- Keeps rain and spray out where an arm enters a drone's body.
- Datum: the arm's axis, at the body's outer wall.
- The arm is an eight-sided tube, 36 mm across flats, its corners cut by 9 mm. It does not move in the wall.
- The wall leans 1.5° from square and has an opening barely larger than the tube.
- The wall's upper rim is 27 mm above the axis.
- Along the arm, 20 mm is free before the next fitting.
- It goes on over the tube's inner end before the arm is fitted to the body, and must stay put without tools or glue.
- No load but rinsing water, vibration, sun and crop chemicals.
- 18,000 a year.

The gap to cover is narrow and the wall leans, so the part has to give a little and hold itself. EPDM rubber does both and stands weather and fertiliser. It is compression moulded round an eight-sided core.

The bore is 0.5 mm smaller than the tube on every side, which is 35 mm across flats and a stretch of 2.9%. A rubber moulding of this size commonly varies by about 0.5 mm either way, so even the loosest collar is 0.5 mm smaller than the tube across flats, and grips. With 0.15 mm on every side it would be only 0.3 mm across flats, and some collars would sit loose. A flange 52 mm across and 3 mm thick lies against the wall. On the tube it grows by about 0.4 mm in radius. It then covers about 8 mm beyond the tube's flats and about 6 mm beyond its corners, and stays about 0.6 mm below the wall's rim.

Behind the flange the collar tapers to 43 mm across over a total length of 10 mm, so water runs off and the thin end hugs the tube. About 1.9 mm of rubber remains over the tube's corners there. The outside is round, so only the bore has to be lined up.

CAD program (build123d, mm):

```python
"""Socket collar."""

import math
from build123d import *

DRAFT = 1
OCT = 36
OCT_CUT = 9


def tan(degrees):
    return math.tan(math.radians(degrees))


def octagon(width, height, cut):
    x, y = width / 2, height / 2
    return [(x, cut - y), (x, y - cut), (x - cut, y), (cut - x, y), (-x, y - cut), (-x, cut - y), (cut - x, -y), (x - cut, -y)]


def inset(points, by):
    """An anticlockwise outline with each side moved inward."""
    moved = []
    for k, point in enumerate(points):
        a, b = (Vector(point) - Vector(points[k - 1])).normalized(), (Vector(points[(k + 1) % len(points)]) - Vector(point)).normalized()
        step = by / (1 + a.dot(b))
        moved.append((point[0] - (a.Y + b.Y) * step, point[1] + (a.X + b.X) * step))
    return moved


def drafted(points, z0, z1, draft=DRAFT, r=0):
    """A prism with this anticlockwise outline at z0, which narrows toward z1; r rounds its corners."""
    lean = abs(z1 - z0) * tan(draft)
    foot, head = [(x, y, z0) for x, y in points], [(x, y, z1) for x, y in inset(points, lean)]
    flanks = [(foot[k - 1], foot[k], head[k], head[k - 1]) for k in range(len(points))]
    prism = Solid(Shell([Face(Wire.make_polygon(corners)) for corners in (foot, head, *flanks)]))
    return prism.fillet(r - lean, [e for e in prism.edges() if abs((e @ 0).Z - (e @ 1).Z) > 0.01]) if r else prism


def turned(*profile):
    """The (radius, z) outline revolved about z."""
    with BuildPart() as solid:
        with BuildSketch(Plane.XZ):
            Polygon(*profile, align=None)
        revolve(axis=Axis.Z)
    return solid.part


OCTAGON = octagon(OCT, OCT, OCT_CUT)


def collar_bore():
    return drafted(inset(OCTAGON, 0.5), 0, 10, 0)  # grips the tube in spite of the moulding's scatter


with BuildPart() as collar:
    add(turned((0, 0), (26, 0), (26, 3), (23.5, 5), (23, 9), (21.5, 10), (0, 10)))
    add(collar_bore(), mode=Mode.SUBTRACT)

result = collar.part
```
